Below the minus end of a toy's battery case, the thin fold of a spring contact lies open to children's fingers, and this part closes it off. Taking the case's lower face as height zero, x from the cell's axis toward the tail and y from the case's middle, the fold lies within x ±3.1 and y 22.4 to 25.1 and ends 0.25 mm above that face; a 2 mm screw enters a 4.6 mm boss at (6.8, 24.2), the case ends at y 27, and a 1.5 mm slit from x −3.2, open at y 25.1 to 27, holds a terminal's blade whose lower edge is 2 mm up. The cell, which must drop out freely, reaches y 20.6; 30,000 a year are needed.

One screw must hold a small lid square, so the lid brings its own key.

- It is an ABS moulding, 1.2 mm thick: a strip 5.6 mm wide from x −6.3 to the screw, rounded about it.
- The strip runs from y 21.4 to 27. It ends level with the case and leaves 0.8 mm for the cell to pass.
- A tab 1.8 mm high stands in the blade's slit with 0.15 mm of play at either side. It ends 0.2 mm under the blade, so the lid still seats flat.
- The tab fills the slit under the blade, but alone it would not stop the lid from swivelling: about the screw it swings along the slit, which is open at the case's end. With a further 0.2 mm of play round the screw and 0.07 mm of draft at the slit's mouth, it would leave the slit after about 10°, and the lid could then swing on and bare the whole fold; only the screw's grip would resist. So the strip runs on past the fold and carries a peg 1.5 mm across and 1.5 mm high at (−4.9, 25.2).
- The case's designer is asked for a hole for the peg in the solid corner there, 1.7 mm across and 2 mm deep; without it the lid can't seat. With it, the lid shifts by less than 0.2 mm over the fold.
- The front corners are rounded by 0.6 mm for fingers.

Tab, peg and plate draw in one direction, so the mould needs no slide.

CAD program (build123d, mm):

```python
"""Terminal cover. Keeps fingers off the leaf's thin fold; seats on z = 0, with the case's x and y."""

from math import radians, tan
from build123d import *

DRAFT = 1  # degrees, on moulded walls
RIB_DRAFT = 0.6  # on ribs and in narrow rooms
WALL = 1.2  # of the small mouldings
MEDIUM_CLEAR = 2.4
CASE_L = 54
CASE_END_WALL = 1.4
CASE_LOW = -6
SLOT_W = 6.4
SLIT_W = 1.5
SLOT_RELIEF = 0.2  # gap from the tab to the spring contact and to the blade
SLOT_BACK = CASE_L / 2 - CASE_END_WALL
CAP_SCREW_X = 6.8
CAP_SCREW_Y = 24.2
CAP_FRONT, CAP_W = -6.3, CASE_L - 2 * CAP_SCREW_Y
PEG_X, PEG_Y, PEG_D, PEG_H = -4.9, 25.2, 1.5, 1.5  # its hole in the case is 1.7 across and 2 deep
BLADE_T = 0.5
BLADE_W = 4.4
BLADE_Z = -1.8
TERMINAL_PLAY = 0.15  # at either side of the tab
CONTACT_BACK = SLOT_BACK - BLADE_T  # the spring contact's back, which lies on the blade's terminal


def lean(height, angle=DRAFT):
    return height * tan(radians(angle))


def block(x0, x1, y0, y1, root, tip, angle=RIB_DRAFT):
    """A drafted block with these edges at the height root, narrowing toward the height tip; a negative angle widens it."""
    with BuildPart() as part:
        for z, less in ((root, 0), (tip, lean(abs(tip - root), angle))):
            with BuildSketch(Plane.XY.offset(z)):
                with Locations(((x0 + x1) / 2, (y0 + y1) / 2)):
                    Rectangle(abs(x1 - x0) - 2 * less, abs(y1 - y0) - 2 * less)
        loft(ruled=True)
    return part.part


with BuildPart() as cap:
    with BuildSketch():
        with Locations((CAP_SCREW_X, CAP_SCREW_Y)):
            Rectangle(CAP_SCREW_X - CAP_FRONT, CAP_W, align=(Align.MAX, Align.CENTER))
            Circle(CAP_W / 2)
        fillet(vertices().group_by(Axis.X)[0], WALL / 2)
    extrude(amount=-WALL)
    add(block(TERMINAL_PLAY - SLOT_W / 2, SLIT_W - SLOT_W / 2 - TERMINAL_PLAY, CONTACT_BACK + SLOT_RELIEF, CASE_L / 2, 0, BLADE_Z - BLADE_W / 2 - CASE_LOW - SLOT_RELIEF))  # tab in the blade's slit
    with Locations((PEG_X, PEG_Y)):  # peg in the case's front corner, against swivelling
        Cone(PEG_D / 2, PEG_D / 2 - lean(PEG_H), PEG_H, align=(Align.CENTER, Align.CENTER, Align.MIN))
    with Locations((CAP_SCREW_X, CAP_SCREW_Y)):
        Hole(MEDIUM_CLEAR / 2)

result = cap.part
```
